- Turned by a gearmotor, it raises and lowers the lifter that carries a balance's calibration weight.
- Shaft: 3 mm with a 0.5 mm deep flat, ending 10 mm from the motor's face. The flat runs over the last 8 mm.
- The lifter's flat steel underside rests on it, 4.8 to 13.8 mm from the motor's face. With the weight raised, this underside is 8.5 mm above the shaft's axis.
- The lifter's hinge is 35 mm from the shaft, measured level, and the weight 21 mm from the hinge. At the weight the lifter must fall about 3 mm: 1.5 mm to set it down, the rest to come clear.
- Load: 11 N at the weight, so 11 x 21 / 35 = 6.6 N here.
- The weight stays raised for long periods with the motor off.
- Room: the housing's floor lies 11 mm below the shaft's axis.
- It runs dry, next to a weighing cell that grease or dust would upset.
- 3,000 a year, one per balance.

A 3 mm fall at the weight means 3 x 35 / 21 = 5 mm at the cam. A round disc set 2.5 mm off the shaft's axis rises and falls by that much. At 12 mm across, its top reaches 2.5 + 6 = 8.5 mm, the height the lifter needs.

A plain eccentric also parks well. At its highest point the lifter presses straight through the shaft and does not try to turn it, so the gears' friction holds the weight up. On the way there, sliding friction aside, the torque stays below 6.6 x 2.5 = 16.5 N mm.

Acetal slides on steel without grease, and moulding gives disc, hub and shaped bore in one shot.

The bore is 2.92 mm with a flat. It is pressed onto the 3 mm shaft, and the flat carries the torque. The disc is 3 mm thick; a 6 mm hub adds 2.5 mm, so the bore grips over 5.5 mm. A 3 mm hole goes through the wide side of the disc.

The model, in CadQuery:

```python
"""Cam. Z is the shaft's axis and points towards the motor, so the hub faces it; z = 0 lies 9.8 mm from the motor's face."""

import math
import cadquery as cq

HUB_BORE = 2.92  # pressed onto the gearmotor's 3 mm shaft
CAM_D = 12
CAM_THROW = 2.5


def d_shaft(d=3):
    """Section of a 3 mm gearmotor shaft with its flat."""
    x = d / 2 - 0.5
    y = math.sqrt(d * d / 4 - x * x)
    return cq.Workplane("XY").moveTo(x, y).threePointArc((-d / 2, 0), (x, -y)).close()


cam = cq.Workplane("XY").center(0, CAM_THROW).circle(CAM_D / 2).extrude(3)
hub = cq.Workplane("XY").workplane(offset=3).circle(3).extrude(2.5)
hole = cq.Workplane("XY").center(0, 5.2).circle(1.5).extrude(3)

result = cam.union(hub).cut(d_shaft(HUB_BORE).extrude(5.5)).cut(hole)
```
